Carries torque from a model tank's gearbox through the hull wall to the track sprocket. Distances in mm from the hull's centre plane.

- Gearbox: a hexagon socket 5.15 across flats, mouth at 54.7, 10 deep. It may sit slightly out of line. The shaft must draw out of it, outward, together with its bearings.
- Two 8 x 12 x 3.5 flanged bearings in the wall housing, at 59.2 to 62.7 and 77.3 to 80.8. They must also hold the shaft endwise. Available: DIN 6799 clip for a 6 groove, 0.7 thick, and an 8 x 10 x 0.3 shim.
- Sprocket: two zinc hubs stacked from 84 to 103.6, bored 8.02 with a flat 3.01 from the axis. An M3 x 8 screw on a 1 mm washer clamps them.
- Stall: 1.75 N m, with 62 N of track pull at 88.
- 2,000 a year, used in dust and damp.

A stepped round part with two ground journals is lathe work. I take C45 and leave it unhardened, because the stresses are low. The hexagon is the thinnest section: on its 5 mm inscribed circle 1.75 N m gives 71 MPa. The track's pull acts only 9 mm beyond the outer bearing and adds about 11 MPa of bending there.

The hexagon is 5 mm across flats in a 5.15 mm socket, so it can lean a little when the gearbox sits out of line, and it pulls straight out. Between the chamfers it engages over about 5 mm.

A 9.4 mm collar bears on the outer bearing's inner ring only. Beyond it a 12 mm flange gives the zinc hubs a broad face at 84. Inboard, a clip in a 6 mm groove, with the shim, closes the shaft endwise.

A flat 3 mm from the axis drives both hubs. The shaft stops at 103.2, 0.4 mm short of the hub's face, so the M3 screw in its end always clamps the zinc.

The part in CadQuery (millimetres):

```python
"""Output shaft."""

import math
import cadquery as cq

PITCH = {2: 0.4, 2.5: 0.45, 3: 0.5, 4: 0.7}  # ISO metric coarse
WALL_IN, PLATE = 56, 4
WALL_OUT = WALL_IN + PLATE
SPROCKET_SEAT = 103.6
SHAFT_D, SHAFT_FLAT, FLAT_FROM, SHAFT_COLLAR_D, SHAFT_FLANGE_D = 8, 3, 84, 9.4, 12  # the sprocket is clamped between flange and washer, at 25 MPa
SHAFT_CLIP, SHAFT_SHIM = (6, 12, 0.7), (10, 0.3)  # DIN 6799, and the shim under it
HEX = 5
HEX_OUT = (48.5, 56.5)
HUB_BORE_D = 6.2
SHAFT_PLAY, SHAFT_END = 0.01, SPROCKET_SEAT - 0.4  # the end stays short, so that the screw clamps the sprocket
BEARING_FLANGE = (13.6, 0.8)
DRIVE_NOSE = 20
POINT = 0.3  # length of a 118 degree drill point, in diameters


def spin(profile):
    """Revolves (radius, height) points about Z."""
    return cq.Workplane("XZ").polyline(profile).close().revolve(360, (0, 0, 0), (0, 1, 0))


def tapped(top, size, engaged):
    """A tapped hole for a screw that goes in this far."""
    pitch = PITCH[size]
    thread = round(engaged + 2 * pitch, 1)
    d = round(size - pitch, 2)
    depth = round(thread + 1.5 * pitch + POINT * size, 1)
    return spin([(0, top), (size / 2, top), (size / 2, top - thread), (d / 2, top - thread),
                 (d / 2, top - depth + POINT * d), (0, top - depth)])


def shaft_groove():
    top = WALL_OUT - BEARING_FLANGE[1] - SHAFT_SHIM[1] - 0.1
    return top - SHAFT_CLIP[2] - 0.05, top


def output_shaft_profile():
    """z is the distance from the hull's centre plane. The collar bears on the outer bearing, and the sprocket on the flange."""
    r, collar, flange, stub = (SHAFT_D - SHAFT_PLAY) / 2, SHAFT_COLLAR_D / 2, SHAFT_FLANGE_D / 2, HUB_BORE_D / 2
    start, lead, (tip, root) = WALL_OUT + DRIVE_NOSE + BEARING_FLANGE[1], 0.4, HEX_OUT
    return [(0, SHAFT_END), (r - lead, SHAFT_END), (r, SHAFT_END - lead), (r, FLAT_FROM), (flange, FLAT_FROM), (flange, start + 0.5), (collar, start + 0.5), (collar, start),
            (r, start), (r, root + lead), (r - lead, root), (stub, root), (stub, tip + 1), (stub - 1, tip), (0, tip)]


tip, root = HEX_OUT
low, high = shaft_groove()

clip_groove = (
    cq.Workplane("XY", origin=(0, 0, low))
    .circle(SHAFT_CLIP[0] / 2 + 3)
    .circle(SHAFT_CLIP[0] / 2)
    .extrude(high - low)
)
around_hex = (
    cq.Workplane("XY", origin=(0, 0, tip))
    .circle(SHAFT_D / 2)
    .polygon(6, HEX / math.cos(math.radians(30)))
    .extrude(root - tip)
)
flat = cq.Workplane("XY", origin=(SHAFT_FLAT - 0.01, 0, FLAT_FROM)).box(
    SHAFT_D, SHAFT_D, SPROCKET_SEAT - FLAT_FROM, centered=(False, True, False)
)

result = (
    spin(output_shaft_profile())
    .cut(clip_groove)
    .cut(around_hex)
    .cut(flat)
    .cut(tapped(SHAFT_END, 3, 7))
)
```
